A vacuum ejector's later stages need a one-way valve. Air must enter through a round 7 mm port in the wall of an 18 mm bore at the slightest suction, and must not flow back out when up to 75 kPa acts the other way.

The valve hangs from the ejector's tube, inside the bore. Measure down from the floor of the tube's root groove. The groove is 2 mm high and 14 mm in diameter, with a radial hole, 1.6 across and 2.2 deep, at half its height. Below it comes a lip of 16.4 diameter, 1.5 high, then a 12 mm neck. The port's centre is 11.5 mm down, and the next land starts at 19.5. Ramps that let the tube's O-rings pass lengthen the port's mouth to 8.2 mm along the bore; across it stays 7. The valve rides in with the tube and must stay over its port. Oily air and fine dust pass it. Make 2,000 a year.

The bore's own wall can be the seat, so the valve is just a curved nitrile tongue lying against it. It is 0.8 mm thick, which fills the space between lip and bore, and bends over a free length of 16.5 mm. The neck leaves it 2.2 mm to swing.

It spans 72° of the bore, about 11.3 mm, and so laps the port by 2 mm each side. It ends 18 mm down, 2.4 mm past the port's ramped mouth and 1.5 mm short of the land. At 75 kPa the mouth's 45 mm² presses it shut with 3.4 N.

The root is a bead 2.4 mm thick in 2.0 mm of room, pinched once the tube is in the bore. Until then a 1.8 mm peg, tight in the 1.6 mm hole, holds the flap on and in line.

Compression moulding suits the shape, with the cavity forming the sealing face.

CAD program (FreeCAD, mm):

```python
"""Check flap. A tongue that lies on the bore's wall, toward +X; its root bead stands on z = 0."""

import FreeCAD as App
import Part
from FreeCAD import Vector

BORE_D = 18
FLAP_L = 20
FLAP_T = 0.8
FLAP_ARC = 72
FLAP_ROOT = (14, 2)
FLAP_SQUEEZE = 0.4
PEG_D = 1.8
PEG_L = 1.5

r, root, top = BORE_D / 2, FLAP_ROOT[0] / 2 - FLAP_SQUEEZE, FLAP_ROOT[1]

points = [(r, top), (root, top), (root, 0), (r - FLAP_T, 0), (r - FLAP_T, top - FLAP_L), (r, top - FLAP_L), (r, top)]
profile = Part.Face(Part.makePolygon([Vector(x, 0, z) for x, z in points]))
profile.rotate(Vector(0, 0, 0), Vector(0, 0, 1), -FLAP_ARC / 2)
flap = profile.revolve(Vector(0, 0, 0), Vector(0, 0, 1), FLAP_ARC)
peg = Part.makeCylinder(PEG_D / 2, PEG_L + 1, Vector(root - PEG_L, 0, top / 2), Vector(1, 0, 0))

result = flap.fuse(peg).removeSplitter()
Part.show(result)
```
